This plate roofs over a round robot's electronics and ties its four deck posts together. Datum: the robot's axis, x left, y rearward.

Posts with M6 studs come up at (±133, −95) and (±116, 134), and hexagon spacers 12.7 mm across stand on top. The payload passes straight from spacer to post, at most 290 N each. A lidar head, 77 mm in diameter, rises through the plate at (0, −181); the plate is lowered over it. The space ahead of the head must stay open for the window of a buyer's shell. A cable bundle with its plug passes at (68, 198), through a rubber grommet made for a 35 mm hole in a 3 mm panel.

At the front, the bumper's nose has a radius of 257.5 mm and must meet a wall at least 4 mm before the plate does. Somebody may lean on the front edge with 50 N. Keep it light, as it sits high. 100 a year.

A flat disc is enough, since the payload only squeezes it at the posts. I laser-cut it from 3.04 mm 5052 aluminium and powder-coat it. It weighs about 1.5 kg; steel of the same thickness would be about 4.5 kg. The grommet suits this gauge.

The diameter is 505 mm, so the bumper leads it by 5 mm.

For the lidar, a slot 90 mm wide runs in from the front edge and ends in a half circle round the head's axis. That leaves 6.5 mm round the head when the deck is lowered, and the way ahead is open. The slot's outer corners have a 4 mm radius.

The slot leaves two tongues at the front. 50 N at their edge acts up to 153 mm ahead of the posts: 7.7 N m. On half the plate's width there, 234 mm less the hole, that averages 22 MPa.

The posts get 6.6 mm holes, and the cable hole is 35 mm.

CAD program (build123d, mm):

```python
"""Lower deck."""

import math
from build123d import *

HEAVY = 3.04
CLEAR = {3: 3.4, 4: 4.5, 5: 5.5, 6: 6.6}  # clearance holes
LOWER_D = 505
LIDAR_CUT_W = 90
FRONT_POST = (133, -95)
REAR_POST = (116, 134)
DECK_HOLE = (68, 198)
DECK_HOLE_D = 35
LIDAR_Y = -181
UP = (Align.CENTER, Align.CENTER, Align.MIN)
CUT = Mode.SUBTRACT


def both(x, y):
    return [(x, y), (-x, y)]


def rounds(d, z, at=((0, 0),), mode=Mode.ADD):
    """Upright cylinders between two heights."""
    with Locations(*[(x, y, min(z)) for x, y in at]):
        Cylinder(d / 2, abs(z[1] - z[0]), align=UP, mode=mode)


def near(vertices, points, within=0.5):
    return [v for v in vertices if any(math.dist((v.X, v.Y), p) < within for p in points)]


POSTS = both(*FRONT_POST) + both(*REAR_POST)

with BuildPart() as deck:
    with BuildSketch() as plan:
        Circle(LOWER_D / 2)
        with Locations((0, LIDAR_Y - LIDAR_CUT_W / 2)):
            SlotCenterToCenter(LIDAR_CUT_W, LIDAR_CUT_W, rotation=90, mode=CUT)
        fillet(near(plan.vertices(), both(LIDAR_CUT_W / 2, -LOWER_D / 2), 6), 4)
    extrude(amount=HEAVY)
    rounds(CLEAR[6], (0, HEAVY), POSTS, CUT)
    rounds(DECK_HOLE_D, (0, HEAVY), [DECK_HOLE], CUT)

result = deck.part
```
